Your part carries a lift-off pipetting arm in front of a wall, from a rocker behind it. Datum: the rocker's pivot; distances forwards, z up, x to the right of the middle.

The rocker offers an upright face at 36, 20 wide and 8 thick, with its lower edge at z = 21 and M3 threads at x = ±5.5, z = 31.2. The wall stands at 47 to 52, with a slot from z = 13 to 41; at the ends of travel x = -11 to 15 is free. The rocker swings 11.5 degrees up and 2.9 down.

The arm is 16.4 wide, centred on x = -1.5. Its 4 mm pin, 24 long, belongs at 105, z = 24, and must lift out upwards by hand. Its heel, at 71, leans on an M3 thumb screw at z = 9.5, adjustable by 0.8 mm each way. The screw's head is 2.5 thick, with a 4.5 mm spring behind it. A hand may press 20 N on the pin. 800 a year.

The wall slot asks for a thin beam, the hand's push for a stiff one. In aluminium a section of 20 × 8 is ample: 20 N on the pin, 64 mm from the beam's root, gives 1,280 / 213 = 6 MPa. It leaves 1 mm to the slot's end at the left.

At the rear, a flange stands against the rocker's face and a tongue reaches under its lower edge, which helps the two screws against tipping.

In front the beam widens into a fork of 23 with a 17 mm gap, 0.3 clear on each side of the arm. Each cheek has a notch 4.1 across, open at the top, whose sides flare by 10 degrees to lead the pin in.

A lug 7 thick hangs under the fork's root with the thumb screw's thread. Its face at 64 leaves just the spring and the head before the heel. I mill the profile and notches from the side, then the gap from above, and anodise it black.

The model, in build123d:

```python
"""Cradle. The origin is the rocker's pivot; y runs backwards, so the brief's distances forwards are negative here."""

import math
from build123d import *

CLEAR = {2.5: 2.9, 3: 3.4, 4: 4.5, 5: 5.5}  # clearance holes by thread
BEAM_W, BEAM_Z = 20, (17, 25)
FORK_W, FORK_GAP, FORK_X, FORK_Y, FORK_Z = 23, 17, -1.5, (-111, -60), (13, 26.5)
LUG_Y, LUG_Z, CRADLE_R, HOOK_R, HOOK_Z, HOOK_RAMP = (-64, -57), 4, 3.2, 3, 25, 30
PIN_Y = -105
PIN_Z = 24
PIN_D = 4
NOTCH_PLAY = 0.1
NOTCH_FLARE = 10
FLANGE_Y, FLANGE_Z, TONGUE_Y, TONGUE_Z = (-41, -36), 34.5, -30, 21
CRADLE_SCREW_X, CRADLE_SCREW_Z = 5.5, 31.2
TRIM_Z = 9.5


def tan(degrees):
    return math.tan(math.radians(degrees))


def sin(degrees):
    return math.sin(math.radians(degrees))


def cos(degrees):
    return math.cos(math.radians(degrees))


def middle(span):
    return (span[0] + span[1]) / 2


def extent(span):
    return span[1] - span[0]


def block(x, y, z, mode=Mode.ADD):
    """A box between two values each of x, y and z, in the part being built."""
    with Locations((middle(x), middle(y), middle(z))):
        Box(extent(x), extent(y), extent(z), mode=mode)


def corners(sketch, *points):
    """The sketch's vertices that lie nearest to these points."""
    return [sketch.vertices().sort_by_distance(Vector(p))[0] for p in points]


def cradle_side():
    """The cradle from the side: flange, beam, lug, cheek and hook."""
    shoulder = (PIN_Y + PIN_D, FORK_Z[1])
    dip = (shoulder[0] - (FORK_Z[1] - HOOK_Z) / tan(HOOK_RAMP), HOOK_Z)
    with BuildSketch() as side:
        with BuildLine():
            Polyline((TONGUE_Y, BEAM_Z[0]), (TONGUE_Y, FLANGE_Z), (FLANGE_Y[0], FLANGE_Z), (FLANGE_Y[0], BEAM_Z[1]), (FORK_Y[1], BEAM_Z[1]), shoulder, dip,
                     (FORK_Y[0], HOOK_Z), (FORK_Y[0], FORK_Z[0]), (LUG_Y[0], FORK_Z[0]), (LUG_Y[0], LUG_Z), (LUG_Y[1], LUG_Z), (LUG_Y[1], BEAM_Z[0]), close=True)
        make_face()
        fillet(corners(side, (FLANGE_Y[0], BEAM_Z[1]), (LUG_Y[0], FORK_Z[0]), (LUG_Y[1], BEAM_Z[0]), dip), CRADLE_R)
        fillet(corners(side, shoulder, (FORK_Y[0], HOOK_Z), (FORK_Y[0], FORK_Z[0])), HOOK_R)
    return side.sketch


def cradle_notch():
    """An open round notch whose sides flare, to lead the arm's pin in."""
    r = (PIN_D + NOTCH_PLAY) / 2
    root = Vector(r * cos(NOTCH_FLARE), -r * sin(NOTCH_FLARE))
    lip = root + Vector(tan(NOTCH_FLARE), 1) * 2 * PIN_D
    with BuildSketch() as notch:
        with Locations((PIN_Y, PIN_Z + NOTCH_PLAY / 2)):
            Circle(r)
            Polygon((-root.X, root.Y), (root.X, root.Y), (lip.X, lip.Y), (-lip.X, lip.Y), align=None)
    return notch.sketch


def cradle_gap():
    """From above: the gap between the cheeks."""
    with BuildSketch() as gap:
        with Locations((FORK_X, LUG_Y[0])):
            RectangleRounded(FORK_GAP, -FORK_Y[0], CRADLE_R, align=(Align.CENTER, Align.MAX))
    return gap.sketch


def cradle_step():
    """From above: the beam is narrower than the fork, and blends into it on the left."""
    with BuildSketch() as step:
        with Locations((-BEAM_W / 2, FORK_Y[1])):
            RectangleRounded(BEAM_W, -FORK_Y[0], HOOK_R, align=(Align.MAX, Align.MIN))
    return step.sketch


left = FORK_X - FORK_W / 2
with BuildPart() as cradle:
    with BuildSketch(Plane.YZ.offset(left)):
        add(cradle_side())
        add(cradle_notch(), mode=Mode.SUBTRACT)
    extrude(amount=FORK_W)
    for cut in (cradle_gap(), cradle_step()):
        extrude(cut, amount=FLANGE_Z, mode=Mode.SUBTRACT)
    block((-FORK_W, FORK_W), (FLANGE_Y[1], TONGUE_Y), (TONGUE_Z, FLANGE_Z), Mode.SUBTRACT)  # seat for the rocker
    with BuildSketch(Plane.XZ):
        with Locations((-CRADLE_SCREW_X, CRADLE_SCREW_Z), (CRADLE_SCREW_X, CRADLE_SCREW_Z)):
            Circle(CLEAR[3] / 2)
        with Locations((FORK_X, TRIM_Z)):
            Circle(3 / 2)
    extrude(amount=-LUG_Y[0], mode=Mode.SUBTRACT)

result = cradle.part
```
